The left thumb steers pitch and modulation with a small two-axis stick. Design what the thumb touches; it must also keep the panel's hole covered, so that dust and crumbs stay out.

All heights are from the stick's pivot. The steel lever is 4 mm round and ends at 12.5 mm; its last 6 mm have two flats, 3 mm apart. It tilts 20° in any direction and springs back. The panel's face is at 12.5 mm and its underside at 10.5 mm. Its hole is 16.6 mm across, countersunk from above to 18.6 mm. The top of the cap may stand up to 23.5 mm above the pivot. The stick's frame reaches 11.3 mm from the pivot.

The cap is fitted by hand at assembly, mustn't turn or work loose, and may take a leaning hand's 50 N straight down. Indoor use, 200,000 a year.

Covering a hole while tilting calls for a sphere about the pivot. The dome's 13 mm radius fits between frame and panel; it reaches 62° from its axis. The hole's lower edge lies at 38°, and 20° of tilt makes 58°, so the hole stays closed.

Above the dome the cap narrows to a waist about 7.6 mm across, which just clears the hole's rim at full tilt, then widens to a dished 15.6 mm thumb rest, 23 mm above the pivot.

It is ABS, injection moulded, with two slides for the waist and dome. A 2.2 mm core thins the neck.

The seat follows the lever's flats, so the cap can't turn. It has 0.1 mm of play, and a crush rib on each flat, with 0.25 mm of interference between them, takes it up; a pointed end leads the lever in. A hand's push bears on the lever's tip: 50 N / 6.4 mm² = 8 MPa, easy for ABS.

CAD program (FreeCAD, mm):

```python
"""Stick cap. Its origin is the stick's pivot. The dome closes the hole in the panel."""

import FreeCAD as App
import Part
from FreeCAD import Vector
from math import copysign, cos, radians, sin, tan

DRAFT = 0.6
SEAT_PLAY, CRUSH = 0.1, 0.25  # play in the seat, and interference across its ribs
CAP_D = 15.6
CAP_TOP = 10.5
PIVOT_Z = -12.5
DOME_R = 13
LEVER_D, LEVER_FLATS, LEVER_END, LEVER_H = 4, 3, 6, 12.5  # 4 x 3 mm thumbstick lever, its tip 12.5 above the pivot


def slope(angle):
    return tan(radians(angle))


def post(d, root, tip):
    """A drafted round post that is d across at its tip."""
    h = abs(tip - root)
    return Part.makeCone(
        d / 2 + h * slope(DRAFT), d / 2, h, Vector(0, 0, root), Vector(0, 0, tip - root)
    )


def crush_rib(x, y, root, length):
    """A round rib that hangs in a seat, with a point to lead the shaft in."""
    points = [(0, 0), (0.5, 0), (0.5, -length), (0.2, -length - 1), (0, -length - 1), (0, 0)]
    outline = Part.makePolygon([Vector(x + px, y, root + pz) for px, pz in points])
    return Part.Face(outline).revolve(Vector(x, y, root), Vector(0, 0, 1), 360)


def lever_end(z, more=0):
    """The section of the stick's lever where two flats keep the cap from turning."""
    radius, x = (LEVER_D + more) / 2, (LEVER_FLATS + more) / 2
    y = (radius ** 2 - x ** 2) ** 0.5
    a, b, c, d = Vector(x, -y, z), Vector(x, y, z), Vector(-x, y, z), Vector(-x, -y, z)
    return Part.Wire([
        Part.LineSegment(a, b).toShape(),
        Part.Arc(b, Vector(0, radius, z), c).toShape(),
        Part.LineSegment(c, d).toShape(),
        Part.Arc(d, Vector(0, -radius, z), a).toShape(),
    ])


def line(start, end):
    return Part.LineSegment(Vector(start[0], 0, start[1]), Vector(end[0], 0, end[1])).toShape()


def arc(start, end, radius):
    """An arc in the XZ plane that bulges to the left of its travel, or to the right if radius < 0."""
    start, end = Vector(start[0], 0, start[1]), Vector(end[0], 0, end[1])
    half = (end - start) * 0.5
    sag = abs(radius) - (radius ** 2 - half.Length ** 2) ** 0.5
    left = Vector(-half.z, 0, half.x).normalize()
    return Part.Arc(start, start + half + left * copysign(sag, radius), end).toShape()


r, top, skirt = CAP_D / 2, CAP_TOP - PIVOT_Z, radians(62)
rim, inner = (DOME_R * sin(skirt), DOME_R * cos(skirt)), DOME_R - 1.5
neck = (3.8, (DOME_R ** 2 - 3.8 ** 2) ** 0.5)
under = (inner ** 2 - (rim[1] - 1) ** 2) ** 0.5, rim[1] - 1
dish_r = ((r - 1.5) ** 2 + 0.8 ** 2) / (2 * 0.8)
profile = Part.Wire([
    line(under, (rim[0] + 0.05, under[1])),
    line((rim[0] + 0.05, under[1]), rim),
    arc(rim, neck, -DOME_R),
    arc(neck, (r, top - 2.2), 11),
    line((r, top - 2.2), (r - 0.1, top)),
    line((r - 0.1, top), (r - 1.5, top)),
    arc((r - 1.5, top), (0, top - 0.8), dish_r),
    line((0, top - 0.8), (0, inner)),
    arc((0, inner), under, inner),
])
cap = Part.Face(profile).revolve(Vector(0, 0, 0), Vector(0, 0, 1), 360)
cap = cap.makeFillet(0.9, [
    e for e in cap.Edges
    if not e.Degenerated and isinstance(e.Curve, Part.Circle)
    and e.CenterOfMass.z > top - 0.01 and e.Curve.Radius > r - 0.5
])

# A stem under the dome, its seat for the lever with a crush rib on each flat, and the cored neck
cap = cap.fuse(post(6.8, inner, LEVER_H - LEVER_END))
seat = Part.makeLoft(
    [
        lever_end(LEVER_H - LEVER_END, SEAT_PLAY + 2 * LEVER_END * slope(0.5)),
        lever_end(LEVER_H, SEAT_PLAY),
    ],
    True,
    True,
)
cap = cap.cut(seat)
rib = crush_rib((LEVER_FLATS - CRUSH) / 2 + 0.5, 0, LEVER_H, 4)
for angle in (180, 0):
    cap = cap.fuse(rib.rotated(Vector(0, 0, 0), Vector(0, 0, 1), angle))
cap = cap.cut(post(2.2, LEVER_H, top - 3))

result = cap
Part.show(result)
```
